Floor of a restaurant robot, 62.5 kg loaded; its underside is 100 mm above the ground. Datum midway between the drive wheels, front −y, angles from +x, mm.

Below: castors at (±100,−173), (±128,150), (0,−200), four M6 each on a 48 square; drive pivots, M6 at (±154,−100), (±176,−100); spring posts, M8 at (±165,−50); skirt guides, M8 on radius 236 at 30, 90, 150, 215, 255, 285, 325°. Above: pillars, M8 at (±112,±112). M4 screws without access from behind: (±49,48), (±40,±76), (±62,78), (±62,178), (±95,150). Cable ways, 20 mm: (±100,−45), (−135,76).

Wheels 127 x 32 at x ±215, axle 63.5 above ground, rise 8; their 68 mm housings start at x ±190. The skirt's mouth, radius 252, drops over the plate. The castors trail 23 mm; the nose one can carry 600 N. Indoors; 120 a year.

Nearly everything here is a hole pattern in one plane, so I cut the plate by laser from S235 sheet and powder coat it. A disc of radius 247 leaves 5 mm to the skirt's mouth.

Thickness follows from the nose castor. With its wheel turned forward, its 600 N act 111 mm ahead of the front pillars: 67 N m. Counting only the 224 mm between them, a 4 mm plate has 597 mm³, so 112 MPa, well under yield. Four millimetres also hold more than five turns of M4, so the screws without access from behind go into tapped holes. The M6 and M8 holes are clearance holes, 6.6 and 9 mm.

The wheel slots are 122 mm long. A raised wheel cuts the plate's underside over about 113 mm, which leaves 4 mm at each end. They start at x = 184, to clear the housings, and run out through the rim, because a closed slot would leave only a sliver of steel outside the wheel.

The part in FreeCAD (millimetres):

```python
"""Base plate. x and y from the brief's datum; z = 0 is its underside, 100 above the ground."""

import math
import FreeCAD as App
import Part
from FreeCAD import Vector

CLEAR = {3: 3.4, 4: 4.5, 5: 5.5, 6: 6.6, 8: 9}  # clearance holes
DIAGONALS = (45, 135, 225, 315)
BASE_T = 4
BASE_R = 247
WHEEL_SLOT = (224, 80, 122)
CASTOR_PITCH = 48
FRONT_CASTOR, REAR_CASTOR, NOSE_CASTOR = (100, -173), (128, 150), (0, -200)  # as far out as they can swivel; three stand in front, against the weight of the food carried ahead of the robot
CASTORS = [(side * x, y) for x, y in (FRONT_CASTOR, REAR_CASTOR) for side in (1, -1)] + [NOSE_CASTOR]
HEM_POST_R = 236
HEM_POST_ANGLES = (30, 90, 150, 215, 255, 285, 325)
PILLARS = [(x, y) for y in (-112, 112) for x in (112, -112)]
WAY_D, WAYS, REAR_WAY = 20, [(100, -45), (-100, -45)], (-135, 76)  # grommet holes
BATTERY_Y = 128
BOX_SCREWS = (124, 100)
STRAP_Y = REAR_CASTOR[1]
STRAP_HALF = 83
STRAP_FOOT = 20
TAPE_Y = 92
TAPE_PITCH = 80
READER = (84, 40, 18)
READER_AT = (0, 48)
MOTOR_X = 140
CARRIER_W = 50
CARRIER_X = MOTOR_X + CARRIER_W / 2
PIVOT_Y = -100
PIVOT_PITCH = 22
SPRING_Y = -50
EAR_OUT = 7
SIDES = (1, -1)


def sin(degrees):
    return math.sin(math.radians(degrees))


def cos(degrees):
    return math.cos(math.radians(degrees))


def grid(size, at=(0, 0)):
    return [(at[0] + u * size[0] / 2, at[1] + v * size[1] / 2) for u in SIDES for v in SIDES]


def circled(radius, angles=DIAGONALS):
    return [(radius * cos(a), radius * sin(a)) for a in angles]


PIVOT_BOLTS = [(side * CARRIER_X + u * PIVOT_PITCH / 2, PIVOT_Y) for side in SIDES for u in SIDES]
POSTS = [(side * CARRIER_X, SPRING_Y) for side in SIDES]
CASTOR_BOLTS = [at for castor in CASTORS for at in grid((CASTOR_PITCH, CASTOR_PITCH), castor)]
TAPE_BOLTS = [(u * TAPE_PITCH / 2, way * (TAPE_Y - 16)) for way in (-1, 1) for u in SIDES]
READER_BOLTS = [(READER_AT[0] + u * (READER[0] / 2 + EAR_OUT), READER_AT[1]) for u in SIDES]
STRAP_BOLTS = [(u * (STRAP_HALF + STRAP_FOOT - 8), STRAP_Y) for u in SIDES]
BOX_BOLTS = grid(BOX_SCREWS, (0, BATTERY_Y))
HEM_POSTS = circled(HEM_POST_R, HEM_POST_ANGLES)
BASE_TAPS = {4: READER_BOLTS + TAPE_BOLTS + BOX_BOLTS + STRAP_BOLTS}


def discs(*holes):
    """Round holes, given as (diameter, places), as a list of cylinders."""
    return [Part.makeCylinder(d / 2, BASE_T, Vector(x, y, 0)) for d, places in holes for x, y in places]


def wheel_slot(side):
    x, width, length = WHEEL_SLOT
    slot = Part.makeBox(width, length, BASE_T, Vector(side * x - width / 2, -length / 2, 0))
    return slot.makeFillet(6, [e for e in slot.Edges if e.BoundBox.ZLength > BASE_T / 2])


plate = Part.makeCylinder(BASE_R, BASE_T)
plate = plate.cut([wheel_slot(side) for side in SIDES])
plate = plate.cut(discs((CLEAR[6], CASTOR_BOLTS + PIVOT_BOLTS), (CLEAR[8], PILLARS + POSTS + HEM_POSTS), (WAY_D, WAYS + [REAR_WAY]), *BASE_TAPS.items()))

result = plate
Part.show(result)
```
